A screw clamp in a mains meter needs a conductor that the wire is pressed against and that leads up to 0.07 A into a 1.6 mm circuit board; there are four per meter, 400,000 a year. With the datum on the board's face under the screw's axis, the screw's 2.3 mm tip stands on the conductor at 14.15 mm height and presses with 830 N, while a cage 5.8 mm long, with a 4.6 mm wide opening, pulls the wire up against its underside at 13.15 mm. The conductor reaches the clamp through a slot 4.0 mm wide and 1.1 mm high in a plastic wall, whose far face is 4.4 mm behind the axis; the board is free for solder holes beyond that.

Two levels have to be joined, the clamp and the board, so I blank one strip of 1 mm brass, bend it once and tin it.

The tongue is 3.8 mm wide, which passes the slot and the cage's opening. It ends 2.9 mm beyond the screw's axis, so it backs the wire over the cage's full 5.8 mm. Screw and cage squeeze it from both sides, so the clamp force closes there and does not reach the solder. Under the tip the pressure is 830 / 4.15 = 200 MPa, to be tested for denting.

The leg comes down 5.6 mm behind the axis, clear of the plastic wall. Its foot widens to 4.8 mm and splits into two pins, 1.2 × 1 mm, at a pitch of 3.6 mm. Two pins resist twisting where one would turn in its hole. They reach 1.6 mm beyond the board for soldering.

The part in OpenSCAD (millimetres):

```openscad
// Terminal.

$fn = 96;

SEAM = 19.3;
ENTRY_H = 4.2;
POWER_T = 1.6;
POWER_Z = 8.4;
POWER_TOP = POWER_Z + POWER_T;
WIRE_Z = SEAM + ENTRY_H / 2;
WIRE_H = 3.5;
BAR_W = 3.8;
BAR_T = 1;
BAR_R = 0.8;
LEG_Y = 5.6;
FOOT_H = 3;
PIN_W = 1.2;
PIN_L = 3.2;
PIN_PITCH = 3.6;
CAGE_L = 5.8;
MOUTH_Z = WIRE_Z - POWER_TOP;
BAR_Z = MOUTH_Z + WIRE_H / 2;

middle = BAR_Z + BAR_T / 2;
eps = 0.01;

// points of the bend, from the leg (0 degrees) to the bar (90 degrees)
function bend(r) = [
    for (i = [0 : $fn / 4])
        let (a = i * 360 / $fn)
        [LEG_Y - BAR_T / 2 - BAR_R + r * cos(a), BAR_Z - BAR_R + r * sin(a)]
];

function reversed(points) = [for (i = [len(points) - 1 : -1 : 0]) points[i]];

module bar() {
    rotate([90, 0, 90])
        linear_extrude(BAR_W, center = true)
            polygon(concat(
                [[LEG_Y + BAR_T / 2, FOOT_H - eps]],
                bend(BAR_R + BAR_T),
                [[-CAGE_L / 2, middle + BAR_T / 2], [-CAGE_L / 2, BAR_Z]],
                reversed(bend(BAR_R)),
                [[LEG_Y - BAR_T / 2, FOOT_H - eps]]
            ));
}

// foot with two solder pins
module foot() {
    translate([0, LEG_Y, 0])
        rotate([90, 0, 0])
            linear_extrude(BAR_T, center = true)
                translate([0, -PIN_L])
                    difference() {
                        translate([-(PIN_PITCH + PIN_W) / 2, 0])
                            square([PIN_PITCH + PIN_W, PIN_L + FOOT_H]);
                        offset(r = BAR_T / 2)
                            square([PIN_PITCH - PIN_W - BAR_T, 2 * PIN_L], center = true);
                    }
}

union() {
    bar();
    foot();
}
```
